On a laboratory stand two oil manifolds are carried above the base by this upright, so that hoses never pull on the glass. Heights are from its lower end.

- It stands between a foot and a cap, 292 mm apart, each with a pocket 2 mm deep and 24.8 x 75.8 mm in plan.
- Two M6 tie rods, 62 mm apart and 1.5 mm behind the middle, run from foot to cap through it and clamp it.
- The manifolds hang on the rear on M4 screws that enter from the column's side: at 89 and 121 mm, 20.5 mm left of the middle (seen from the front), and at 252.5 and 284.5 mm, 10.5 mm right of it. The screws' heads are 7 mm across.
- A pull on a hose may reach 50 N at the upper manifold.
- Oil drips and a warm rear face are normal.
- 200 a year.

One constant section does everything here, so I have it extruded in 6063, sawn to 296 mm and drilled in a jig. The die is cheap enough for 200 a year, and solid bar would need long bores for the ties.

Outside it is 24 x 75 mm with 4 mm corners, which leaves 0.4 mm of play a side in the pockets. Front and rear walls are 3 mm. Two channels 6.6 mm wide guide the tie rods, and the large chamber between them takes the manifolds' screws.

A 50 N pull at 268 mm makes 13.4 N m. About the weak axis the section has about 4,500 mm³, so the stress is 3 MPa. The ties must hold the foot joint shut right up to its front edge when the pull is to the rear. The section's area is about 630 mm² and the ties pull 1.5 mm behind the middle, so this asks 13,400 / (4,500 / 630 - 1.5), or about 2.4 kN from both together. At 1.3 kN the column would already tip on its rear edge.

The rear wall has 4.5 mm holes for the screws. Opposite each, a 7.5 mm hole in the front lets screw and key in.

CAD program (OpenSCAD, mm):

```openscad
// Column. z = 0 is the foot's top face, 2 mm above the column's lower end; the front is +x.

$fn = 96;

COLUMN = [24, 75];
COLUMN_R = 4;
COLUMN_Z = 94;
COLUMN_TOP = 386;
COLUMN_WALL = 3;
TIE_Y = 31;
COLUMN_SUNK = 2;
MANIFOLDS = [[20, 360.5], [-11, 197]];
BLOCK_SCREWS = [[-9.5, -16], [-9.5, 16]];
CLEAR_4 = 4.5;
eps = 0.01;

BLOCK_FIXINGS = [for (m = MANIFOLDS, s = BLOCK_SCREWS) m + s];

module rounded_rectangle(size, r) {
    offset(r = r)
        square([size[0] - 2 * r, size[1] - 2 * r], center = true);
}

// A hole down from the origin, open at both ends.
module hole(d, depth) {
    translate([0, 0, -depth - eps])
        cylinder(d = d, h = depth + 2 * eps);
}

module column_section() {
    difference() {
        rounded_rectangle(COLUMN, COLUMN_R);
        rounded_rectangle([COLUMN[0] - 2 * COLUMN_WALL, 2 * TIE_Y - 10.6], 1.5);
        for (y = [-TIE_Y, TIE_Y])
            translate([0, y])
                rounded_rectangle([COLUMN[0] - 2 * COLUMN_WALL, 6.6], 1.5);
    }
}

module column() {
    difference() {
        translate([0, 0, -COLUMN_SUNK])
            linear_extrude(height = COLUMN_TOP - COLUMN_Z + 2 * COLUMN_SUNK)
                column_section();
        for (p = BLOCK_FIXINGS) {
            translate([-COLUMN[0] / 2, p[0], p[1] - COLUMN_Z])
                rotate([0, -90, 0])
                    hole(CLEAR_4, COLUMN_WALL);
            // the screws go in through the front
            translate([COLUMN[0] / 2, p[0], p[1] - COLUMN_Z])
                rotate([0, 90, 0])
                    hole(7.5, COLUMN_WALL);
        }
    }
}

column();
```
